At the end of the return stroke a small air cylinder's piston, with a flat end face of 9 mm, must be stopped softly: 0.035 J, under 46 N of air thrust, at -20 to 70 °C. The stop sits in the end cover, in a recess 7.2 mm wide and 1.2 mm deep whose first 0.5 mm narrows to 6.6 mm. Air for the next stroke, at 0.5 MPa, arrives through a 3 mm hole in the middle of the recess and must move the piston from rest with nearly full force. The stop may stand up to 1 mm out of the cover. 20,000 a year.

Moulded TPU is tough and elastic, and lets one piece be both spring and fastening. The 7.2 mm foot snaps behind the recess's 6.6 mm mouth, helped by a 0.3 mm chamfer on its back edge. The 6.4 mm pad passes the mouth with 0.1 mm a side and stands 0.8 mm proud.

The bore is 3 mm, like the air hole. If the pad sealed against the piston, air would act on only 7 mm² and start it with 3.5 N. Three radial slots, 1 mm wide and 0.4 mm deep, lead air to the rest of the face. They leave 20 mm² of contact. The foot fills its recess and can hardly bulge, so the 1.3 mm pad does most of the work. I estimate that the blow and the thrust, 0.055 J together, squeeze it by a third, or 0.43 mm, at about 0.25 kN, or 13 MPa. That leaves 0.37 mm before the piston meets the cover; this and the bumper's life need a test.

The model, in CadQuery:

```python
"""Rear bumper. Along z from the pad that meets the piston; the foot lies behind the cover's catch."""

import cadquery as cq

EDGE = 0.3
POCKET_D = 3
RECESS_D, RECESS_DEPTH = 7.2, 1.2  # flat floor without a centre boss
CATCH_D, CATCH_L = 6.6, 0.5  # lip that keeps the bumper
REAR_BUMPER_BORE, REAR_BUMPER_PROUD = POCKET_D, 0.8
REAR_PAD_D = CATCH_D - 0.2
AIR_SLOTS, AIR_SLOT_W, AIR_SLOT_DEPTH = 3, 1, 0.4  # let air past a bumper at rest

foot_z = REAR_BUMPER_PROUD + CATCH_L
air_slots = (
    cq.Workplane("XY")
    .polarArray(REAR_PAD_D / 4, 0, 360, AIR_SLOTS)
    .rect(REAR_PAD_D / 2, AIR_SLOT_W)
    .extrude(AIR_SLOT_DEPTH)
)
bumper = (
    cq.Workplane("XY")
    .circle(REAR_PAD_D / 2)
    .extrude(foot_z)
    .faces(">Z")
    .workplane()
    .circle(RECESS_D / 2)
    .extrude(RECESS_DEPTH - CATCH_L)
    .faces(">Z")
    .edges()
    .chamfer(EDGE)
    .cut(air_slots)
    .faces(">Z")
    .workplane()
    .hole(REAR_BUMPER_BORE)
)

result = bumper
```
